Two hundred thousand a year are needed of this intermediate gear, which slows a small motor in the wheel drive of a robot vacuum cleaner. It turns freely on a fixed 2.5 mm steel pin between two faces 9.7 mm apart: over the first 4.8 mm it is driven at 2.5 to 1 by a 12-tooth, module 0.5 acetal pinion 10.57 mm away, and from 4.9 to 9.5 mm it drives a 38-tooth, module 0.5 acetal wheel 13.07 mm away. Both neighbours have 20 degree involute teeth, the acetal pinion's shifted outward by 0.3 module and the acetal wheel's inward by as much. Input is 16 mN m at most and 5,400 rpm in normal running, with grease applied once at assembly.

Both neighbours are acetal, so this gear is PA6: unlike plastics run together with less wear and noise. The ratio gives the wheel 30 teeth, and the second centre distance gives the pinion 14. Both are moulded in one piece, so no joint has to carry the torque.

At the motor's limit the pinion passes on 0.016 × 2.5 = 0.04 N m, or 11 N at its 3.5 mm pitch radius. Over a 4.6 mm face that is around 15 MPa at the roots, modest for PA6.

The wheel is 4 mm wide but cored out to a 1.6 mm web between rim and hub. Even walls keep the teeth round as the part cools. The pinion's teeth are shifted outward by 0.3 module, which thickens their roots. The bore is 2.56 mm with a lead-in at one end, a running fit, and the gear's 9.3 mm length leaves 0.4 mm of end play.

CAD program (CadQuery, mm):

```python
"""First gear.

The pin's axis is z. The first of the two faces lies at z = -25.8, and the brief's distances run from it toward -z.
"""

import math
import cadquery as cq

LEAD_IN = 0.3
ROOT_R = 0.5
CENTRE = [(0, 0)]
GEAR_PIN_D = 2.5
STAGES = [(0.5, 12, 30), (0.5, 14, 38), (0.6, 13, 41), (0.8, 12, 35)]
SHIFT, BACKLASH, PRESSURE_ANGLE = 0.3, 0.2, 20  # shift and backlash in modules
UPPER, LOWER = (-26, -30), (-30.7, -35.3)  # the two levels on which the wheels run
GEAR_BORE, GEAR_HUB_D, GEAR_WEB, GEAR_RIM = GEAR_PIN_D + 0.06, 5.4, 1.6, 1.7


def polar(radius, angle):
    return radius * math.cos(math.radians(angle)), radius * math.sin(math.radians(angle))


def root_radius(module, teeth, shift):
    return module * (teeth / 2 - 1.25 + shift)


def toothed(module, teeth, shift, z0, z1):
    """Involute spur teeth with fully rounded roots between two levels, one tooth on +x."""
    pressure = math.radians(PRESSURE_ANGLE)
    base, root, tip = module * teeth / 2 * math.cos(pressure), root_radius(module, teeth, shift), module * (teeth / 2 + 1 + shift)
    at_base = (math.pi / 2 + 2 * shift * math.tan(pressure) - BACKLASH / 2) / teeth + math.tan(pressure) - pressure

    def flank(radius, centre, way):
        roll = math.acos(min(base / radius, 1))
        return polar(radius, centre + way * math.degrees(at_base - math.tan(roll) + roll))

    foot, pitch = max(base, root + 0.55 * module), 360 / teeth
    middle = (foot + tip) / 2
    outline = cq.Workplane("XY", origin=(0, 0, z0)).moveTo(*flank(foot, 0, -1))
    for centre in (k * pitch for k in range(teeth)):
        outline = (
            outline.threePointArc(flank(middle, centre, -1), flank(tip, centre, -1))
            .threePointArc(polar(tip, centre), flank(tip, centre, 1))
            .threePointArc(flank(middle, centre, 1), flank(foot, centre, 1))
            .threePointArc(polar(root, centre + pitch / 2), flank(foot, centre + pitch, -1))
        )
    return outline.close().extrude(z1 - z0)


def gear_wheel(stage, outer_z, inner_z, hub_d):
    """The wheel of a stage, cored out from its outer face to a web."""
    module, _, teeth = STAGES[stage]
    rim, web = root_radius(module, teeth, -SHIFT) - GEAR_RIM, inner_z + math.copysign(GEAR_WEB, outer_z - inner_z)
    points = [(hub_d / 2, outer_z), (rim, outer_z), (rim - 0.2, web), (hub_d / 2 + 0.2, web)]
    section = cq.Sketch().polygon(points + points[:1]).vertices("<Y").fillet(ROOT_R).reset()
    core = cq.Workplane("XZ").placeSketch(section).revolve(360, (0, 0, 0), (0, 1, 0))
    return toothed(module, teeth, -SHIFT, outer_z, inner_z).cut(core)


stage = 0
outer_z = UPPER[0]
inner_z = UPPER[1]
pinion_z = LOWER[1]

module, teeth, _ = STAGES[stage + 1]
gear = (
    gear_wheel(stage, outer_z, inner_z, GEAR_HUB_D)
    .union(toothed(module, teeth, SHIFT, inner_z, pinion_z))
    .copyWorkplane(cq.Workplane("XY", origin=(0, 0, outer_z)))
    .pushPoints(CENTRE)
    .cskHole(GEAR_BORE, GEAR_BORE + 2 * LEAD_IN, 90)
)

result = gear
```
